Our drone's camera hangs from the hull by four of these, and rotor shake at about 160 Hz must not reach it. The hung mass is 13 g in all. Keep its natural frequency below 60 Hz.

Take the upper face of the camera's yoke as zero. That plate is 1.0 mm thick. The hull's plate starts 10.2 mm higher and is 1.2 mm thick. Both have a 4.8 mm hole on the same upright axis, and your part must hold in both without tools or glue. Fitting is by hand, first into the yoke, then up through the hull.

Above the hull's plate there is free room for 3 mm. Higher up a circuit board passes 1.1 mm from the axis, and the ceiling is 8 mm above the plate. Under the yoke's plate, at two of the four places, walls stand 5.92 mm apart with the axis midway, and meet the plate in 0.5 mm radii. Temperatures run from 0 to 40 °C. We use 400,000 a year.

Four springs under 13 g must stay below 0.46 N/mm each for 60 Hz. A solid 4.8 mm plug of soft silicone would give about 1.1 MPa x 18 mm² / 10.2 mm = 2 N/mm, and the camera would swing near 125 Hz, too close to the rotors.

So the part is a hollow bellows of 30 Shore A silicone with three folds, swelling from 4.8 to 6.6 mm. Its wall is 0.6 mm measured level, which leaves 0.5 mm square to the slanting flanks. I estimate 0.25 N/mm, which puts the camera at about 45 Hz; a sample has to confirm it.

At each end a 4.8 mm neck fits the hole between 5.8 mm lips. The foot is open, so it can be pinched small and pushed into the yoke. Its lip clears the yoke's closest walls by only 0.06 mm a side and is squeezed about 0.25 mm by their radii, which silicone this soft takes. The head is closed and runs up a cone into a tail 1.4 mm thick, by which it is pulled through the hull. The tail ends 5.5 mm above the plate.

The silicone is pressed round a pin, then stripped off it through the open foot.

CAD program (build123d, mm):

```python
"""Damper."""

from collections import namedtuple
from functools import cache
from build123d import *

WALL = 1.2
THIN = 1.0
Arm = namedtuple("Arm", "pivot top length angle fold width side leg")
FRONT = Arm(pivot=(25, -36.5), top=49.7, length=84, angle=-31, fold=118, width=10, side=1, leg=True)
ARM_H = 10
CHIN = FRONT.top - ARM_H
TILT_Z = 20.5
YOKE_H = 9
DAMPER_D, DAMPER_NECK_D, DAMPER_HEAD_D, DAMPER_WALL, DAMPER_LIP, DAMPER_FOLDS = 6.6, 4.8, 5.8, 0.6, 0.6, 3
DAMPER_GAP = CHIN - TILT_Z - YOKE_H
DAMPER_CONE = 1.4
DAMPER_TAIL_D = 1.4
DAMPER_TAIL_L = 3.5


def cut(solids):
    add(solids, mode=Mode.SUBTRACT)


def damper_folds(wall):
    start, count = 1.5 * DAMPER_LIP, 2 * DAMPER_FOLDS
    return [((DAMPER_D if k % 2 else DAMPER_NECK_D) / 2 - wall, start + k * (DAMPER_GAP - 2 * start) / count) for k in range(count + 1)]


def damper_hollow():
    bore, low, high = DAMPER_NECK_D / 2 - DAMPER_WALL, -THIN - DAMPER_LIP, DAMPER_GAP + WALL
    with BuildPart(mode=Mode.PRIVATE) as hollow:
        with BuildSketch(Plane.XZ):
            Polygon((0, low), (bore, low), *damper_folds(DAMPER_WALL), (bore, high), (bore / 2, high + DAMPER_LIP), (0, high + DAMPER_LIP), align=None)
        revolve(axis=Axis.Z)
    return hollow.part


@cache
def make_damper():
    """A hollow bellows of 30 Shore A, about 0.25 N/mm: on four, the camera swings at 45 Hz, well under the rotors' 160.
    Its open foot is pinched into the yoke's top, and its head is pulled through the hull's plate by the tail."""
    neck, head, tail, top = DAMPER_NECK_D / 2, DAMPER_HEAD_D / 2, DAMPER_TAIL_D / 2, DAMPER_GAP + WALL
    low, cone = -THIN - DAMPER_LIP, top + DAMPER_LIP + DAMPER_CONE
    with BuildPart() as damper:
        with BuildSketch(Plane.XZ):
            Polygon((0, low), (neck, low), (head, -THIN - 0.2), (head, -THIN), (neck, -THIN), (neck, 0), (head, 0), (head, DAMPER_LIP), *damper_folds(0),
                    (head, DAMPER_GAP - DAMPER_LIP), (head, DAMPER_GAP), (neck, DAMPER_GAP), (neck, top), (head, top), (head, top + DAMPER_LIP),
                    (tail, cone), (tail, cone + DAMPER_TAIL_L), (0, cone + DAMPER_TAIL_L), align=None)
        revolve(axis=Axis.Z)
        cut(damper_hollow())
    return damper.part


result = make_damper()
```
